- Divides a coolant tank so that dirty coolant can reach the pump only through the screens.
- Datum: the tank floor's upper face (z), the conveyor casing's outer face (y), and the rear face of this partition's run beside the casing (x = 0, toward the pump).
- It starts at the casing, y = 0, and ends at the back of a screen guide, 30 wide and 170 high, at x = 165, y = 426.
- Dirty side: a lift-out chip basket and its guides reach to x = -131. Clean side: the pump's body starts at x = 370.
- Top: lids lie at z = 175. An angle under their joint runs along x = 0, on the dirty side. Two flat bars that support a lid end on the clean side at y = 26 and 316.
- Load: a 1.3 kN step on the lid, through one bar's end; a small difference in coolant level, normally about z = 80, when the screens clog.
- No gap may pass a 1.5 mm chip. 150 a year.

The partition must link the casing to the screens round a corner, and carry the lid's supports on the way. One 3 mm S235 sheet, laser cut and folded once, does both.

- **Two legs:** the long one, about 427 mm, runs straight out from the casing between basket and pump. The short one, 165 mm, turns along to the screen guide and meets the middle of its back. The fold leaves no corner seam to seal, and it keeps the sheet upright and stiff.
- **Full height:** 175 mm, from floor to lid, so coolant can't spill over the top when the screens clog. The ends of the lid's bars are welded to its face, and it takes a step of 1.3 kN from them down into the floor.
- **Plain edges:** there are no holes. The lower edge and both ends are welded to floor, casing and screen guide, which leaves no way round the screens on this side up to the guide's top, z = 170. Above that the way over the guide is open, as the guide stands in the lid's window, but the coolant doesn't get there. It stands at about z = 80, and when the screens clog, the pump can draw the clean side down only to its intake at z = 34. The dirty side is no smaller, so it rises by 46 mm at most, to z = 126.

It is painted with the finished tank.

The model, in build123d:

```python
"""Tank partition. The brief's datum lies at x = 2795, y = 184, z = 0 here."""

from build123d import *

HALF = 184
SHEET = 3
TANK_H = 178
LID_SPLIT_X = 2780
WINDOW_X, WINDOW_Y = (2960, 3520), (520, 700)
SCREEN_Y = sum(WINDOW_Y) / 2
JOINT_ANGLE = 30
PARTITION_X = LID_SPLIT_X + JOINT_ANGLE / 2


def folded(points, t, radii=None):
    """The section of a bent strip. Its metal lies to the left of the line through points; the inner radii are t unless given."""
    points = [Vector(p) for p in points]
    ways = [(b - a).normalized() for a, b in zip(points, points[1:])]
    lefts = [Vector(-w.Y, w.X) for w in ways]
    back = [p + (a + b) * (t / (1 + a.dot(b))) for p, a, b in zip(points, lefts[:1] + lefts, lefts + lefts[-1:])]
    turns_left = [a.cross(b).Z > 0 for a, b in zip(ways, ways[1:])]
    radii = radii or [t] * len(turns_left)
    with BuildSketch() as section:
        with BuildLine():
            FilletPolyline(*points, radius=[r + t * left for r, left in zip(radii, turns_left)])
            FilletPolyline(*back, radius=[r + t * (not left) for r, left in zip(radii, turns_left)])
            Line(points[0], back[0])
            Line(points[-1], back[-1])
        make_face()
    return section.sketch


def tank_wall(*points):
    with BuildPart() as wall:
        with BuildSketch():
            add(folded(points, SHEET))
        extrude(amount=TANK_H - SHEET)
    return wall.part


y = SCREEN_Y + SHEET / 2

result = tank_wall((WINDOW_X[0], y), (PARTITION_X, y), (PARTITION_X, HALF))
```
